Background: a robot's leg swings about an upright servo. This arm closes the fork below that servo and carries the lower bearing. Datum: swing axis, at the height of the leg's lift axis; x outward, z up, mm.
- Bearing: 10 x 26 x 8, upper face at z -11.6. The outer ring is held here. The hull's underside is only 0.5 above that face and must not be touched.
- A washer 12 across and a screw head turn inside the ring from below.
- Servo holder: flat underside at z -17.2, from x 29 to 57, with M3 threads at x 39 and 52.8. Its inner face stands at x 29.
- Loads: 22 N sideways at the bearing, and up to 12.5 N upward from the foot through the holder.
- Nothing below z -25, for ground clearance.
- Six a year, indoors.

The bearing decides this part. Its seat has to be round and tight, which a print alone does not promise, so the arm is printed flat in PLA with the seat upright and then bored to 25.92 mm for a 26 mm ring. A 32 mm boss leaves 3 mm of wall round it. A lip with a 22 mm opening stops the ring and still lets washer and screw through.

The arm is 22 mm wide and 5.5 mm thick. The holder pulls it up by the screws, so the 12.5 N acts at the first of them, 39 mm from the axis. There the hole and the sunk head leave 83 of the full section's 111 mm³, and bending is 488 N mm over 83 mm³, or 5.9 MPa. Across the arm, the 22 N on the same lever adds 858 N mm over 437 mm³, or 2 MPa. PLA bears some 50 MPa. Fillets of 12 mm blend arm and boss.

A 4 mm high lip locates the arm against the holder's inner face with 0.1 mm play; the two screws hold it there. The screw heads are sunk 3 mm, so they do not cost clearance, and the outer lower edge is chamfered.

CAD program (FreeCAD, mm):

```python
"""Coxa lower arm. Closes the fork under the hip servo."""

import math

import FreeCAD as App
import Part
from FreeCAD import Vector

COXA = 39
LIFT_Z = 79
COXA_TOP = 123
M3_CLEAR = 3.4
M3_HEAD_ROOM = 6.2
PLAY = 0.2
LEAD_IN = 0.4
BRIDGING = 0.4
SERVO_NEAR = -10.2
SERVO_BELOW = -26.6
HORN_TOP = 17.3
HEAD_BLEND = 12
PLATE_T = 5
CARRIER_T = 5
HORN_RECESS = 2
CARRIER_FOOT = HORN_TOP - HORN_RECESS
CARRIER_TOP = CARRIER_FOOT + CARRIER_T
LINK_FACE = CARRIER_TOP + PLATE_T
POCKET_PLAY, POST_T, CRADLE_W, BACK_T = 0.3, 6.7, 20, 3
POST_NEAR = SERVO_NEAR - POCKET_PLAY
CRADLE_NEAR = POST_NEAR - POST_T
BACK_IN = SERVO_BELOW - PLAY
BACK_OUT = BACK_IN - BACK_T
BEARING_W = 8
SEAT_D = 25.92
SEAT_LIP_D = 22
BOSS_D = 32
SHIM_T = 0.5
BEARING_IN = BACK_OUT - SHIM_T
HIP_LUG_Z = COXA_TOP - LINK_FACE
ARM_W = 22
COXA_END = 57
COXA_SCREW_X = 52.8
LOWER_ARM_T, LOWER_LIP, LOWER_SINK, LOWER_CHAMFER = 5.5, (3, 4), 3, 4.5
HIP_SEAT_MOUTH = HIP_LUG_Z + BEARING_IN - LIFT_Z
UP = Vector(0, 0, 1)
DOWN = Vector(0, 0, -1)


def block(xs, ys, zs):
    """A box between limits."""
    size = [max(v) - min(v) for v in (xs, ys, zs)]
    return Part.makeBox(*size, Vector(min(xs), min(ys), min(zs)))


def drill(shape, points, d, depth, way=DOWN):
    for p in points:
        shape = shape.cut(Part.makeCylinder(d / 2, depth, p, way))
    return shape


def lead_in(shape, points, d, way=DOWN, size=LEAD_IN):
    """Chamfers the mouths of holes."""
    for p in points:
        shape = shape.cut(Part.makeCone(d / 2 + size, d / 2, size, p, way))
    return shape


def counterbore(shape, points, depth, d=M3_HEAD_ROOM, hole=M3_CLEAR):
    """A seat for an M3 head that opens toward the printer's bed: a slot and a square carry its roof."""
    for p in points:
        height = depth + BRIDGING
        slot = Part.makeCylinder(d / 2, height, p).common(
            block(span(p.x, d + 1), span(p.y, hole), (p.z, p.z + height)))
        shape = shape.cut(slot)
    shape = drill(shape, points, d, depth, UP)
    for p in points:
        shape = shape.cut(block(span(p.x, hole), span(p.y, hole), (p.z, p.z + depth + 2 * BRIDGING)))
    return shape


def span(middle, width):
    return middle - width / 2, middle + width / 2


def arm_plan(z):
    """The boss and the beam, with blends in the inside corners where the beam leaves its head."""
    r, w = BOSS_D / 2, ARM_W / 2
    cy = w + HEAD_BLEND
    cx = math.sqrt((r + HEAD_BLEND) ** 2 - cy ** 2)
    center = Vector(cx, cy, z)
    on_boss = Vector(cx * r / (r + HEAD_BLEND), cy * r / (r + HEAD_BLEND), z)
    on_beam = Vector(cx, w, z)
    toward = (on_boss - center) + (on_beam - center)
    toward.normalize()
    middle = center + toward * HEAD_BLEND
    corner = Vector(COXA_END, w, z)

    def other(p):
        return Vector(p.x, -p.y, p.z)

    edges = [
        Part.Arc(on_boss, Vector(-r, 0, z), other(on_boss)).toShape(),
        Part.Arc(other(on_boss), other(middle), other(on_beam)).toShape(),
        Part.LineSegment(other(on_beam), other(corner)).toShape(),
        Part.LineSegment(other(corner), corner).toShape(),
        Part.LineSegment(corner, on_beam).toShape(),
        Part.Arc(on_beam, middle, on_boss).toShape(),
    ]
    return Part.Face(Part.Wire(edges))


def bearing_seat(shape, mouth):
    """Cuts the seat of a 6000 bearing down from the mouth, with a lip for its outer ring."""
    shape = drill(shape, [mouth], SEAT_D, BEARING_W)
    shape = drill(shape, [mouth], SEAT_LIP_D, 2 * BEARING_W)
    return lead_in(shape, [mouth], SEAT_D)


under, inner = CRADLE_NEAR - LOWER_ARM_T, COXA - CRADLE_W / 2 - PLAY / 2
arm = arm_plan(under).extrude(Vector(0, 0, LOWER_ARM_T))
end_edges = [e for e in arm.Edges
             if abs(e.CenterOfMass.x - COXA_END) < 1e-4 and abs(e.CenterOfMass.z - under) < 1e-4]
arm = arm.makeChamfer(LOWER_CHAMFER, end_edges)
boss = Part.makeCylinder(BOSS_D / 2, HIP_SEAT_MOUTH - CRADLE_NEAR, Vector(0, 0, CRADLE_NEAR))
lip = block((inner - LOWER_LIP[0], inner), span(0, ARM_W), (CRADLE_NEAR, CRADLE_NEAR + LOWER_LIP[1]))
arm = arm.fuse(boss).fuse(lip).removeSplitter()
arm = bearing_seat(arm, Vector(0, 0, HIP_SEAT_MOUTH))
screws = [Vector(COXA, 0, under), Vector(COXA_SCREW_X, 0, under)]
arm = drill(arm, screws, M3_CLEAR, LOWER_ARM_T, UP)
arm = counterbore(arm, screws, LOWER_SINK)

result = arm
Part.show(result)
```
